A vacuum oven's door is clamped by a bolt that swings sideways into a fork on the door's yoke; a knob on the bolt then presses the fork toward the cabinet. Design the fork. Its datum is the axis of the closed bolt.

- Bolt: 6 mm diameter. It swings in level from the side away from the yoke and must stop within 0.5 mm of the datum. It may sit up to 0.9 mm too high or too low.
- Yoke: steel bar with a flat upright side, 11 mm from the datum and 25.4 mm deep along the bolt. It stands 5.7 mm in front of the face that the washer presses. The fork becomes a permanent part of it.
- Knob washer: 18 mm outside. It needs a flat face above and below the bolt.
- Load: a hard turn of the knob gives 2,500 N along the bolt.
- Painted, in indoor air, and passed by hands at every opening.
- 400 pieces a year.

The fork is a short cantilever. The bolt presses 11 mm from the yoke, so the root carries 2500 × 11 = 27.5 N·m. A plate 25 mm high and 7.94 mm thick takes that at 27,500 × 6 / (25 × 7.94²) = 105 MPa. Mild steel S235 is strong enough, and it welds easily to the yoke.

All the shape but the root's bevel and the broken edges lies in one outline, so the part is laser-cut from plate and needs no bending; the bevel is milled afterwards. The slot is 8 mm wide and leaves the bolt 1 mm above and below. It opens away from the yoke, and its round end stops a centred bolt 0.1 mm from the datum, and one that sits 0.9 mm high or low 0.5 mm from it.

Beside the slot two prongs, each 8.5 mm high, carry the washer. The plate reaches 11 mm beyond the bolt's axis, so the 18 mm washer lies wholly within its outline. The outer corners are rounded to 6 mm, because hands pass them. The edges of both faces and the corners at the slot's mouth are broken by 0.5 mm: sharp ones would scratch those hands and soon lose their paint. Only the root's edges are left for the welds.

The root is shaped for its weld. The knob's load pulls on the root's front, so a weld is needed there, but the washer's edge comes within 11 − 9 = 2 mm of the yoke, and an ordinary fillet would lift it. So the root's front edge has a bevel of 4 mm at 45°, which is welded full and dressed flush; a 4 mm fillet goes behind. From the bevel's middle to the back face is 6 mm, so the front weld carries 27,500 / 6 = 4,600 N on 25 × 4 mm, or 46 MPa.

CAD program (FreeCAD, mm):

```python
"""Yoke lug. Fork that the swing bolt drops into. Origin: the bolt's axis."""

import math

import FreeCAD as App
import Part
from FreeCAD import Vector

CAB_W = 432
OPENING = 352
STILE_X = (CAB_W + OPENING) / 4
YOKE_END_X = 185
RUN = 0.1
BOLT_D = 6
LUG_L, LUG_H, LUG_T, LUG_SLOT = 22, 25, 7.94, 8
BEVEL, EDGE = 4, 0.5  # for the root's front weld, and on edges that hands pass

x0 = YOKE_END_X - STILE_X
x1 = x0 + LUG_L
y = LUG_H / 2
corner_r = 6
corner_mid = corner_r * (1 - math.sqrt(0.5))
slot_r = LUG_SLOT / 2
slot_end = -BOLT_D / 2 - RUN
slot_x = slot_end + slot_r

outline = [
    Part.LineSegment(Vector(x0, -y, 0), Vector(x1 - corner_r, -y, 0)),
    Part.Arc(
        Vector(x1 - corner_r, -y, 0),
        Vector(x1 - corner_mid, -y + corner_mid, 0),
        Vector(x1, -y + corner_r, 0),
    ),
    Part.LineSegment(Vector(x1, -y + corner_r, 0), Vector(x1, -slot_r, 0)),
    Part.LineSegment(Vector(x1, -slot_r, 0), Vector(slot_x, -slot_r, 0)),
    Part.Arc(
        Vector(slot_x, -slot_r, 0),
        Vector(slot_end, 0, 0),
        Vector(slot_x, slot_r, 0),
    ),
    Part.LineSegment(Vector(slot_x, slot_r, 0), Vector(x1, slot_r, 0)),
    Part.LineSegment(Vector(x1, slot_r, 0), Vector(x1, y - corner_r, 0)),
    Part.Arc(
        Vector(x1, y - corner_r, 0),
        Vector(x1 - corner_mid, y - corner_mid, 0),
        Vector(x1 - corner_r, y, 0),
    ),
    Part.LineSegment(Vector(x1 - corner_r, y, 0), Vector(x0, y, 0)),
    Part.LineSegment(Vector(x0, y, 0), Vector(x0, -y, 0)),
]
lug = Part.Face(Part.Wire([c.toShape() for c in outline])).extrude(Vector(0, 0, LUG_T))

# The washer presses the face at LUG_T: its edge at the yoke is bevelled for a flush weld
root = [e for e in lug.Edges if (e.CenterOfMass - Vector(x0, 0, LUG_T)).Length < 0.01]
lug = lug.makeChamfer(BEVEL, root)

# Both faces' other edges and the corners at the slot's mouth are broken
sharp = []
for e in lug.Edges:
    c = e.CenterOfMass
    on_face = min(abs(c.z), abs(c.z - LUG_T)) < 0.01 and c.x > x0 + BEVEL + 0.01
    at_mouth = abs(c.x - x1) < 0.01 and abs(abs(c.y) - slot_r) < 0.01
    if on_face or at_mouth:
        sharp.append(e)
lug = lug.makeChamfer(EDGE, sharp)

result = lug
Part.show(result)
```
